This is the door of a delivery robot's goods bay. It turns 90 degrees about the body's upright axis and disappears inside the round shell, all but a strip up to 18 mm wide along its trailing edge. Datum: that axis at floor level; angles from the front.

- Covers an opening from z = 657 to 868, 258 mm wide at the foot and 266 at the top, when shut.
- Room: the shell's inner face is at 201 mm radius. The bay's threshold spans 44 degrees to each side and reaches out to 194.5 mm, from z = 644 to 657; inside 192 mm radius it is hollow up to z = 649. Below the door a shield ends at z = 637.5, and its inner ledge rises to 638.1.
- On top it runs in under a cap whose front edge is an arc of 164 mm radius at z = 907. Under the cap, a post reaches out to 121 mm radius.
- Hangs on a steel arm: level face at z = 907, M4 threads at 132 mm radius, at -26, 0 and 26 degrees.
- Two guide rollers with M4 studs hang at z = 639, 186.5 mm radius, 51 degrees to each side, clear of the threshold when shut; as the door opens, one passes under it.
- The drive pushes with up to 25 N at the edge.
- Guests see and touch it. Moulds open straight, no side cores. 2,000 yearly.

Only a body of revolution can turn inside the shell without changing its gaps, so the door is a slice of a cylinder with a domed top. Its radius is 199 mm outside and 196 mm inside. That leaves 2 mm to the shell and 1.5 mm to the threshold.

It spans 49 degrees to each side, 300 mm across, which overlaps the opening at both edges. The wall curves in with a 58 mm radius and becomes a roof that passes 2 mm under the cap's edge and ends at 124 mm radius, 3 mm clear of the post. There it lies on the arm with three screws from above. The curve also stiffens the upper edge, so 3 mm of ABS is enough.

At the foot, two small lugs carry the rollers near the door's edges, beside the threshold when shut. As the door opens, one passes under it: the lug's top, at z = 642.3, clears the lip by 1.7 mm, and the stud's end, at z = 648, has 1 mm left in the hollow. The lug's underside, at z = 639, passes 0.9 mm over the shield's ledge.

The mould pulls toward the front. A slice of under 180 degrees has no undercut that way, and the roof slopes 0.8 degrees to release. The upright screw holes cross the pull and are drilled in a jig. The gate is on the lower edge, out of sight, and is trimmed flush, as the shield lies only 1.3 mm below.

The model, in build123d:

```python
"""Door."""

import functools
from math import cos, radians, sin, tan
from build123d import *

WALL = 3
RIB_DRAFT = 0.6
FAR = 300  # beyond the body
DOOR_R = 199
DOOR_Z = 639
DOME_Z = 852
DOME_R = 58
DOOR_TOP = DOME_Z + DOME_R
DOOR_HALF = 49
DOOR_FLANGE_R = 124
DOOR_DRAFT = 0.8
DOOR_SCREW_R, DOOR_SCREW_BEARINGS = 132, (-26, 0, 26)
ROLLER_R = 186.5
ROLLER_BEARINGS = (-51, 51)
CLEAR = {2: 2.4, 3: 3.4, 4: 4.5, 5: 5.5, 6: 6.6}  # ISO 273 clearance holes
BOTTOM = (Align.CENTER, Align.CENTER, Align.MIN)


def polar(r, bearing):
    return r * sin(radians(bearing)), -r * cos(radians(bearing))


def pair(x, y):
    return [(x, y), (-x, y)]


def slope(angle):
    return tan(radians(angle))


def swept(section, start=0, end=360, rounds=()):
    """A polygon of (radius, height) turned from one bearing to another. rounds: its rounded corners, each with its radius."""
    way = Vector(*polar(1, start))
    with BuildPart() as body:
        with BuildSketch(Plane((0, 0, 0), way, way.cross(Vector(0, 0, 1)))) as outline:
            with BuildLine():
                Polyline(*section, close=True)
            make_face()
            for corner, radius in rounds:
                fillet(outline.vertices().sort_by_distance(corner)[0], radius)
        revolve(axis=Axis.Z, revolution_arc=end - start)
    return body.part


def sector(start, end):
    return swept([(0, 0), (2 * FAR, 0), (2 * FAR, 4 * FAR), (0, 4 * FAR)], start, end)


@functools.cache
def dome(depth=0.0, foot=DOOR_Z):
    """The door's body of revolution, depth under its face."""
    top = lambda r: (r, DOOR_TOP - depth + (DOOR_SCREW_R + 1 - r) * slope(DOOR_DRAFT))
    with BuildPart() as body:
        with BuildSketch(Plane.YZ) as section:
            Polygon((0, foot), (DOOR_R - depth, foot), top(DOOR_R - depth), top(0), align=None)
            fillet(section.vertices().sort_by_distance(top(DOOR_R))[0], DOME_R - depth)
        revolve(axis=Axis.Z)
    return body.part


def lug(at, z, radius, way, length, thick=WALL):
    """A flat lug with a round end at a screw; it widens toward its root, which lies at the bearing way."""
    with BuildPart() as body:
        with BuildSketch(Plane(Location((*at, z), (0, 0, way)))):
            with BuildLine():
                nose = CenterArc((0, 0), radius, 3, 174)
                root = radius + length * slope(3)
                Polyline(nose @ 1, (-root, -length), (root, -length), nose @ 0)
            make_face()
        extrude(amount=thick, dir=(0, 0, 1))
    return body.part


def tongue(at, z, side, radius, way, length):
    """A lug that lies along the mould's pull, over (1) or under (-1) a plate's face at z: both faces have draft, and it stands on two ribs."""
    ease = slope(RIB_DRAFT)
    with BuildPart() as body:
        with BuildSketch(Plane.YZ):
            Polygon((-length, 0), (radius, (length + radius) * ease), (radius, WALL - radius * ease), (-length, WALL + length * ease), align=None)
        extrude(amount=2 * radius, both=True)
        add(lug((0, 0), -WALL, radius - 0.1, 0, length - 1, 3 * WALL), mode=Mode.INTERSECT)
        with Locations(*pair(3, 3)):
            Box(1.2, length, 1, align=(Align.CENTER, Align.MAX, Align.MIN))
    return body.part.moved(Location((*at, z), (0, 0, way)) * Rot(0, 90 - 90 * side, 0))


def down(points, z):
    return [Pos(x, y, z) for x, y in points]


DOOR_SCREWS = [polar(DOOR_SCREW_R, a) for a in DOOR_SCREW_BEARINGS]
ROLLERS = [polar(ROLLER_R, a) for a in ROLLER_BEARINGS]
drilled = True

with BuildPart() as door:
    add(dome())
    add(dome(WALL), mode=Mode.SUBTRACT)
    add(sector(-DOOR_HALF, DOOR_HALF), mode=Mode.INTERSECT)
    Cylinder(DOOR_FLANGE_R, 4 * FAR, align=BOTTOM, mode=Mode.SUBTRACT)
    for at in ROLLERS:
        add(tongue(at, DOOR_Z, 1, 6.5, 0, 25) & dome(WALL / 2))
    if drilled:
        with Locations(*down(ROLLERS, DOOR_Z), *down(DOOR_SCREWS, DOOR_TOP)):
            Hole(CLEAR[4] / 2, WALL + 1)

result = door.part
```
